- Job: space a tilting head from its stand at each of two pivots, and brake it when its locks are loose.
- Datum: pivot axis at the head's side wall.
- The stand's painted steel side is 4 mm away, has an 8.5 mm pivot hole, and its nearest edge is 20.5 mm from the axis.
- A fixed steel post on the head, 7.1 mm in diameter and 3.5 mm high, carries the part, which must stay on it.
- A spring presses the joint together with 330 N. Beyond the stand's side, the spring drags too, at about 5 mm radius.
- Wanted drag: 2.2 N m from both pivots together, friction about 0.16.
- Moves through 90°, by hand, a few times a day.
- The head is lowered edgewise between the stand's sides, which this part must spread.
- Quantity: 6,000 a year.

Drag grows with radius, so the load belongs on a rim as far out as the stand allows. The disc is 36 mm across, which leaves 2.5 mm to the nearest edge. Its rim touches the stand from 15 to 17 mm radius. Each pivot then gives 330 x 0.16 x (16 + 5) mm = 1.11 N m, or 2.2 N m for the pair. A plain 22 mm washer, bearing near 8 mm radius, would give only about 1.4 N m.

Acetal slides on paint without grease, and the rim pressure is only 330 / 201 = 1.6 MPa. It is injection moulded.

The hub's faces lie 0.3 mm below the rim's, so they take no load, and a 2 mm web joins the two. The 7 mm bore presses onto the 7.1 mm post. A 1 mm chamfer on the outer edge towards the stand spreads the sides as the head goes down.

The model, in build123d:

```python
"""Friction disc. The pivot's spacer: it bears on housing and cheek with its rim only."""

from build123d import *

SPACER_T = 4
FRICTION_D = 36
FRICTION_RIM = 3
SPACER_BORE = 7
LEAD_IN = 1

bore, hub, rim, edge = SPACER_BORE / 2, SPACER_BORE / 2 + 2, FRICTION_D / 2 - FRICTION_RIM, FRICTION_D / 2
face = [(bore, 0.3), (hub, 0.3), (hub + 0.5, 1), (rim - 0.5, 1), (rim, 0)]
with BuildPart() as disc:
    with BuildSketch(Plane.XZ):
        Polygon(*face, (edge, 0), (edge, SPACER_T - LEAD_IN), (edge - LEAD_IN, SPACER_T), *[(r, SPACER_T - z) for r, z in face[::-1]], align=None)
    revolve(axis=Axis.Z)

result = disc.part
```
